This pin is the knee of a spring-driven toggle. It joins four links and takes the pull of two springs. All distances are from the mid-plane and apply to both sides.

- Upper links: from 1.1 to 2.6 mm, with 4.1 mm holes.
- Extension springs: 1.3 mm wire, hooked over the pin at 6.9 mm; coil diameter 7.8 mm. The hooks must not wander into the links.
- Lower links: 1.5 mm thick, inner faces at 11 mm, with 3.1 mm holes. They must turn freely.
- Frame plates: inner faces at 12.7 mm; they can keep the lower links on.
- At the end of its stroke, the pin's middle strikes the edge of a 2 mm steel lever.
- Loads: up to 80 N from each spring and 40 N from each lower link, both toward the upper links.
- Life 10,000 operations; 100,000 pieces a year.

The frames can retain the lower links, so the pin needs no heads or clips. It has a 4 mm body, 22 mm long, with a 3 mm neck at each end. The shoulders set the lower links 11 mm out, and the necks end flush with them, 0.2 mm from the frames.

Cold heading forms the necks without waste. Two grooves are then rolled at 6.9 mm, 1.6 mm wide and 3.2 mm in diameter. They give each hook 0.15 mm of play per side and keep the coils off the links.

Bending is worst at the upper links: 80 × 5.05 + 40 × 9.9 = 800 N mm, or 127 MPa in the 4 mm body. The grooves see about 90 MPa. The steel is 23MnB4, hardened for the blows against the lever and for wear under the hooks.

CAD program (CadQuery, mm):

```python
"""Knee pin."""

import cadquery as cq

SIDES = (-1, 1)
STEEL_T = 1.5
PIN_D = 4
NECK_D = 3
SPRING_Y = 6.9
LOWER_Y = 11
HOOK_SEAT_D = 3.2
HOOK_SEAT_W = 1.6


def shoulder_pin(half, neck=NECK_D):
    """A pin along y between two sheets whose insides are at +-half."""
    return (
        cq.Workplane("XZ")
        .circle(neck / 2)
        .extrude(half + STEEL_T, both=True)
        .circle(PIN_D / 2)
        .extrude(half, both=True)
    )


pin = shoulder_pin(LOWER_Y)
for side in SIDES:  # grooves that keep the springs clear of the links
    groove = (
        cq.Workplane("XZ", origin=(0, side * SPRING_Y, 0))
        .circle((PIN_D + 1) / 2)
        .circle(HOOK_SEAT_D / 2)
        .extrude(HOOK_SEAT_W / 2, both=True)
    )
    pin = pin.cut(groove)

result = pin
```
